- Front housing of a drive tray: carries lever, release button and two light pipes. Datum: back x = 0 on a steel wall; middle y = 0; mid-height z = 0.
- Wall: 2.2 screws at y −30.4 and 12.4; 1.8 holes at y −30.4, z ±4.2.
- Lever: 3 mm pin at x 10.5, y −30.4; legs 9.9 apart inside; opens 43°; its wall's back is 5.0 ahead of the pin. Catch 8 high, x 13 to 15, y 18 to 22.1, kept level within 0.2.
- Torsion spring round the pin: 4.7 across, 3.5 high, 9 mm leg pressing rearward.
- Button: body 10.1 high, y 22.7 to 33.5; skids 11.5 high, x 0.2 to 10.65, from y 15.3; moves right 2.3. Spring 3.2 × 14.2 free, axis x 10.7, seat y 36.6.
- Pipes: 1.6, y 38, z ±3.3, cranked 1.1 outward over the rear 7.
- Left rail's fork: 5.4 × 2.6, y −35.9 to −37.9.
- Air 0.5 l/s.
- 50 N forward pull at y 5.6.
- V-0; 500,000 a year.

So many pieces meet here that one moulding must locate them all. I use PC-ABS V0, drawn front to back, with two slides for top, bottom and pivot bore.

A nose 9.5 high carries the pin between the lever's legs, with 0.2 above and below. Its slanted face stops the lever at 43°. A slot 4 high in the nose holds the torsion spring.

The left screw boss stands straight behind the pin. The 50 N pull acts 36 to its right, so the far screw takes 50 × 36 / 42.8 = 42 N. A 1.4 spine across the air duct carries that load. The duct is 36.8 × 10.4.

Two sloped guides on the jamb leave the catch 0.15 above and below. The button enters from behind, and a ramp squeezes its spring from 14.2 into a 12.5 space.

Two dowels by the left screw and a key in the rail's fork locate the housing. The pipes' cranks lie in slots that open to the side.

CAD program (FreeCAD, mm):

```python
"""Bezel."""

import FreeCAD as App
import Part
from FreeCAD import Vector
from math import cos, radians, sin, sqrt, tan

DRAFT = 0.5
LEAN = tan(radians(DRAFT))
PLAY, SNUG, NEAR = 0.2, 0.1, 0.05  # a side: where pieces pass each other, where they fit, where they bear
POCKET_R = 0.5  # inside corners of mouldings
SHEET = 0.6
WALL_IN = 35.3  # SFF-8201: takes a drive of 70.1
WALL_OUT = WALL_IN + SHEET
SCREW_YS = (-30.4, 12.4)
DOWEL_Z, DOWEL_D, DOWEL_L = 4.2, 1.6, 1.2  # above and below the left screw
RAIL_T = 2
RAIL_CORNER = 1
FORK_L, FORK_H = 2.6, 5.4
FRONT_H, FRONT_Y, FRONT_X, FRONT_R, EDGE_R = 14, 40, 21, 170, 0.3
PIVOT, HUB_R, OPEN = Vector(10.5, -30.4, 0), 8.3, 43
FLANK_ANGLE, SHOULDER_ANGLE, CLAW_R = 180 + OPEN, 130, 0.5  # where the cheek's edges leave the hub
NOTCH_X, NOTCH_Y = (9.5, 13.7), -36.4
HEEL_X, BLEND_Y = 15.1, -32.5
SWEEP_FROM, SWEEP_TO, TIP_Y = Vector(10.7, -2, 0), Vector(14, 17.6, 0), 21.3
CHEEK_IN = 5.6
FACE_BACK = 15.5
FACE_X = 17
CATCH_Y = (18, 22.1)
CATCH_H = 8
INSERT_Z = (-CHEEK_IN, CHEEK_IN - SNUG)
PIN_D = 3
SIDE_Y, BEZEL_CORNER = WALL_OUT + RAIL_T, 3.5
SEAM = 0.45  # wide enough for the lever to go past its latch
NOSE_Z = (INSERT_Z[0] + SHEET + PLAY, INSERT_Z[1] - SHEET - PLAY)
NOSE_R, STOP_L = 3.7, 3
DUCT_Y, DUCT_H, SPINE_T = (-19.2, 17.6), 10.4, 1.4
SLOT_X, SLOT_Y, SLOT_H = 8, (-33, -21.2), 4  # nest that holds the lever spring on the pivot's axis
CORE_X, CORE_Y, CORE_H, RIB = 6.5, (-36, -20.8), 6.8, 1.2
BOSS_D, PILOT_D, PILOT_L, BORE_LEAD = 4.5, 1.8, 6.6, 0.3
JAMB_X, JAMB_Y, TRACK_X = 12.5, 20.2, 10.7
GUIDE_X, GUIDE_Z = (13.7, 14.7), (CATCH_H / 2 + PLAY - NEAR, CHEEK_IN - PLAY)  # funnel for the lever's catch
MOUTH_Y, MOUTH_H = 35.8, 11.2  # the button's window
PIPE_Y = 38
PIPE_Z = 3.3
PIPE_L = 16.4
PIPE_D = 1.6
CRANK_L = 7
EAR_L, EAR_Y, EAR_H = 1.5, (-1, 0.6), 1.9
STROKE = 2.3
BUTTON_Y, BUTTON_H = (22.7, MOUTH_Y - STROKE), 10.1
SKID_Y = 15.3
SKID_H = 11.5
BUTTON_WALL = 1.4
SPRING_X = 10.7
SPRING_D = 3.2
SPRING_SEAT = 0.8
SPRING_FREE = 14.2
SPRING_LEAD = 5
POCKET_X = (SPRING_X - SPRING_D / 2 - PLAY, FACE_X - BUTTON_WALL)
SPRING_Y = (BUTTON_Y[0] + BUTTON_WALL, MOUTH_Y + SPRING_SEAT)


def front(y):
    """The point at y on the arc that lever and bezel share."""
    return Vector(FRONT_X - FRONT_R + sqrt(FRONT_R**2 - y**2), y, 0)


def polar(angle, out, across=0):
    """A point so far out from the pivot at an angle, and so far across."""
    c, s = cos(radians(angle)), sin(radians(angle))
    return PIVOT + Vector(out * c - across * s, out * s + across * c, 0)


def tangent(angle, x):
    """Where the line that leaves the hub at an angle reaches x."""
    return polar(angle, HUB_R, (polar(angle, HUB_R).x - x) / sin(radians(angle)))


def onward(edge, end):
    """An arc that goes on smoothly from the end of an edge."""
    start, heading = edge.valueAt(edge.LastParameter), edge.tangentAt(edge.LastParameter)
    chord = end - start
    way = Vector(heading).normalize() + Vector(chord).normalize()
    return Part.Arc(start, start + way * (chord.Length / way.Length**2), end).toShape()


def slab(points, z, height):
    """A polygon seen from above, extruded up from z."""
    corners = [Vector(p[0], p[1], z) for p in points]
    return Part.Face(Part.makePolygon(corners + corners[:1])).extrude(Vector(0, 0, height))


def span(x, ys, height, radius=0):
    """A rectangle at x between two y; its height is about 0."""
    (y0, y1), z = ys, height / 2
    if not radius:
        corners = [Vector(x, y0, -z), Vector(x, y1, -z), Vector(x, y1, z), Vector(x, y0, z)]
        return Part.makePolygon(corners + corners[:1])
    arcs = [
        [Vector(x, y + radius * cos(radians(a)), w + radius * sin(radians(a))) for a in (turn, turn + 45, turn + 90)]
        for y, w, turn in (
            (y1 - radius, z - radius, 0),
            (y0 + radius, z - radius, 90),
            (y0 + radius, radius - z, 180),
            (y1 - radius, radius - z, 270),
        )
    ]
    edges = []
    for arc, after in zip(arcs, arcs[1:] + arcs[:1]):
        edges += [Part.Arc(*arc).toShape(), Part.LineSegment(arc[2], after[0]).toShape()]
    return Part.Wire(edges)


def drafted(xs, ys, height, radius=0, lean=-LEAN):
    """A block from one x to another that narrows on the way, or widens if lean is positive."""
    grow = lean * abs(xs[1] - xs[0])
    end = span(xs[1], (ys[0] - grow, ys[1] + grow), height + 2 * grow, radius + grow if radius else 0)
    return Part.makeLoft([span(xs[0], ys, height, radius), end], True, True)


def bore(diameter, mouth, angle, depth, start, way):
    """A countersunk hole."""
    lead = Part.makeCone(mouth / 2, 0, mouth / 2 / tan(radians(angle / 2)), start, way)
    return Part.makeCylinder(diameter / 2, depth, start, way).fuse(lead)


def cheek():
    """The lever seen from above, with the claw that locks in the bay's wall."""
    claw, shoulder = tangent(FLANK_ANGLE, NOTCH_X[0]), tangent(SHOULDER_ANGLE, SWEEP_FROM.x)
    notch = [Vector(NOTCH_X[1], NOTCH_Y, 0), Vector(NOTCH_X[0], NOTCH_Y, 0)]
    heel = Vector(HEEL_X, -FRONT_Y, 0)
    flank_end, shoulder_start = polar(FLANK_ANGLE, HUB_R), polar(SHOULDER_ANGLE, HUB_R)

    face = Part.Arc(front(TIP_Y), front(0), front(BLEND_Y)).toShape()
    flank = Part.makePolygon([heel, Vector(NOTCH_X[1], -FRONT_Y, 0), *notch, claw, flank_end])
    hub = Part.Arc(flank_end, polar((FLANK_ANGLE + SHOULDER_ANGLE) / 2, HUB_R), shoulder_start).toShape()
    rise = Part.LineSegment(shoulder_start, shoulder).toShape()
    back = Part.LineSegment(shoulder, SWEEP_FROM).toShape()
    sweep = onward(back, SWEEP_TO)
    outline = Part.Wire(
        [face, onward(face, heel), *flank.Edges, hub, rise, back, sweep, onward(sweep, front(TIP_Y))]
    )

    block = Part.Face(outline).extrude(Vector(0, 0, FRONT_H))
    middle = Vector(0, 0, FRONT_H / 2)
    corners = [
        min(block.Edges, key=lambda e: (e.CenterOfMass - p - middle).Length) for p in (claw, shoulder, *notch)
    ]
    block = block.makeFillet(CLAW_R, corners)
    return Part.Face(min(block.Faces, key=lambda f: f.CenterOfMass.z).OuterWire)


half, reach, nose_x = FRONT_H / 2, FACE_BACK - PIVOT.x, PIVOT.x + NOSE_R
beyond = 2 * FRONT_X
plan = slab(
    [(0, -SIDE_Y), (beyond, beyond * LEAN - SIDE_Y), (beyond, FRONT_Y - beyond * LEAN), (0, FRONT_Y)], -half, FRONT_H
).common(Part.makeCylinder(FRONT_R, FRONT_H, Vector(FRONT_X - FRONT_R, 0, -half)))
corner = min(plan.Edges, key=lambda e: (e.CenterOfMass - Vector(FRONT_X, FRONT_Y, 0)).Length)
plan = plan.makeFillet(BEZEL_CORNER, [corner])

# Body, cut back round the lever's cheeks; the open claws stop on the straight wall
seam = cheek().makeOffset2D(SEAM).extrude(Vector(0, 0, FRONT_H)).translated(Vector(0, 0, -half))
body = plan.cut(seam).cut(
    Part.makeBox(
        FRONT_X - PIVOT.x + HUB_R, PIVOT.y + FRONT_Y, FRONT_H, Vector(PIVOT.x - HUB_R, -FRONT_Y, -half)
    )
).removeSplitter()
rims = [e for e in body.Edges if abs(e.CenterOfMass.z) > half / 2 and e.CenterOfMass.x > 0.001]
bezel = body.makeFillet(EDGE_R, rims)

# Nose that carries the pivot; the open lever's wall stops on its slanted face
stop = [polar(-OPEN, reach, -across) for across in (HUB_R, STOP_L)]
nose_h = NOSE_Z[1] - NOSE_Z[0]
nose = (
    slab(
        [(0, -FRONT_Y), *stop, polar(0, NOSE_R), (nose_x, DUCT_Y[0]), (0, DUCT_Y[0])], NOSE_Z[0], nose_h
    )
    .fuse(Part.makeCylinder(NOSE_R, nose_h, PIVOT + Vector(0, 0, NOSE_Z[0])))
    .removeSplitter()
    .common(plan)
)
bezel = bezel.fuse(nose).removeSplitter()
bezel = bezel.cut(
    bore(
        PIN_D + 2 * SNUG,
        PIN_D + 2 * (SNUG + BORE_LEAD),
        90,
        FRONT_H,
        PIVOT + Vector(0, 0, NOSE_Z[1]),
        Vector(0, 0, -1),
    )
)

# Open to the front: air duct, the lever spring's nest and the coring beside it, window for the button
for x, ys, height in (
    (0, DUCT_Y, DUCT_H),
    (SLOT_X, SLOT_Y, SLOT_H),
    (SLOT_X, (CORE_Y[0], SLOT_Y[0] - RIB), SLOT_H),
    (JAMB_X, (0, MOUTH_Y), MOUTH_H),
):
    bezel = bezel.cut(drafted((x, x + FRONT_X), ys, height, POCKET_R, LEAN))

# Two guides on the jamb hold the shut lever's catch, and so its tip, level
root, top = JAMB_X - RIB, MOUTH_H / 2 + PLAY
profile = [
    Vector(x, CATCH_Y[0], z)
    for x, z in ((root, GUIDE_Z[0]), *zip(GUIDE_X, GUIDE_Z), (GUIDE_X[1], top), (root, top), (root, GUIDE_Z[0]))
]
guide = Part.Face(Part.makePolygon(profile)).extrude(Vector(0, JAMB_Y - CATCH_Y[0], 0))
for piece in (guide, guide.mirror(Vector(0, 0, 0), Vector(0, 0, 1))):
    bezel = bezel.fuse(piece.common(body)).removeSplitter()

# Spine across the air duct at mid-height: it takes the pull on the open lever to the far screw
spine = drafted((0, nose_x), (SLOT_Y[1] + RIB, SCREW_YS[1]), SPINE_T)
spine_plan = slab(
    [
        (0, SLOT_Y[1]), (nose_x, SLOT_Y[1]), (nose_x, DUCT_Y[0]), (SLOT_X, SCREW_YS[1] - BOSS_D),
        (SLOT_X, SCREW_YS[1]), (0, SCREW_YS[1]),
    ],
    -SPINE_T,
    2 * SPINE_T,
)
bezel = bezel.fuse(spine.common(spine_plan)).removeSplitter()

# Open to the rear: the button's way in, the track of its skids (air passes here too), its spring's seat, the nose's coring
right = MOUTH_Y + JAMB_X * LEAN
for depth, ys, height, radius in (
    (JAMB_X, (JAMB_Y, right), BUTTON_H + 2 * (JAMB_X * LEAN + PLAY - NEAR), 0),
    (TRACK_X, (SKID_Y - TRACK_X * LEAN, right), SKID_H + 2 * (PLAY + NEAR), 0),
    (POCKET_X[0] + SPRING_D + 2 * PLAY, (BUTTON_Y[1], SPRING_Y[1] + SPRING_X * LEAN), SPRING_D + 3 * PLAY, POCKET_R),
    (CORE_X, CORE_Y, CORE_H, POCKET_R),
):
    bezel = bezel.cut(drafted((0, depth), ys, height, radius))

# Ramp that squeezes the button's spring on the way to its seat
ramp = slab(
    [(0, SPRING_Y[1]), (SPRING_LEAD, SPRING_Y[1]), (0, SPRING_Y[0] + SPRING_FREE + PLAY)],
    -SPRING_D / 2 - SNUG,
    SPRING_D + 2 * SNUG,
)
bezel = bezel.cut(ramp)

# Ribbed screw bosses, one in the nose's coring and one in the duct, and two dowels by the pivot
nose_boss = Part.makeCone(
    BOSS_D / 2, BOSS_D / 2 - CORE_X * LEAN, CORE_X, Vector(CORE_X, SCREW_YS[0], 0), Vector(-1, 0, 0)
).fuse(drafted((CORE_X, 0), (SCREW_YS[0] - RIB / 2, SCREW_YS[0] + RIB / 2), CORE_H + RIB))
duct_boss = Part.makeCone(
    BOSS_D / 2, BOSS_D / 2 - SLOT_X * LEAN, SLOT_X, Vector(0, SCREW_YS[1], 0), Vector(1, 0, 0)
).fuse(drafted((0, SLOT_X), (SCREW_YS[1] - RIB / 2, SCREW_YS[1] + RIB / 2), DUCT_H + RIB))
for boss in (nose_boss, duct_boss):
    bezel = bezel.fuse(boss.removeSplitter()).removeSplitter()
for y in SCREW_YS:
    bezel = bezel.cut(bore(PILOT_D, PILOT_D + 2 * BORE_LEAD, 60, PILOT_L, Vector(0, y, 0), Vector(1, 0, 0)))
for z in (-DOWEL_Z, DOWEL_Z):
    dowel = Part.makeCone(
        DOWEL_D / 2,
        DOWEL_D / 2 - DOWEL_L * tan(radians(6 * DRAFT)),
        DOWEL_L,
        Vector(0, SCREW_YS[0], z),
        Vector(-1, 0, 0),
    )
    bezel = bezel.fuse(dowel).removeSplitter()

# Key in the left rail's fork
key_l, key_h = FORK_L - 2 * PLAY, FORK_H - 2 * PLAY
key = Part.makeBox(key_l, RAIL_T - PLAY, key_h, Vector(-key_l, -SIDE_Y, -key_h / 2))
key = key.makeFillet(
    RAIL_CORNER - PLAY, [e for e in key.Edges if e.BoundBox.XMax < -key_l / 2 and e.BoundBox.ZLength < key_h / 2]
)
bezel = bezel.fuse(key).removeSplitter()

# Bores of the light pipes; their cranks and ears lie in slots that open to the side
pipe_r = PIPE_D / 2 + PIPE_L * LEAN + NEAR
for z in (-PIPE_Z, PIPE_Z):
    axis = Vector(0, PIPE_Y, z)
    bezel = bezel.cut(Part.makeCone(pipe_r, pipe_r - FRONT_X * LEAN, FRONT_X, axis, Vector(1, 0, 0)))
    for depth, y in ((CRANK_L, -PIPE_D / 2), (EAR_L + SNUG, EAR_Y[0])):
        bezel = bezel.cut(drafted((0, depth), (y - PLAY - SNUG, FRONT_Y), EAR_H + PLAY).translated(axis))

result = bezel.removeSplitter()
Part.show(result)
```
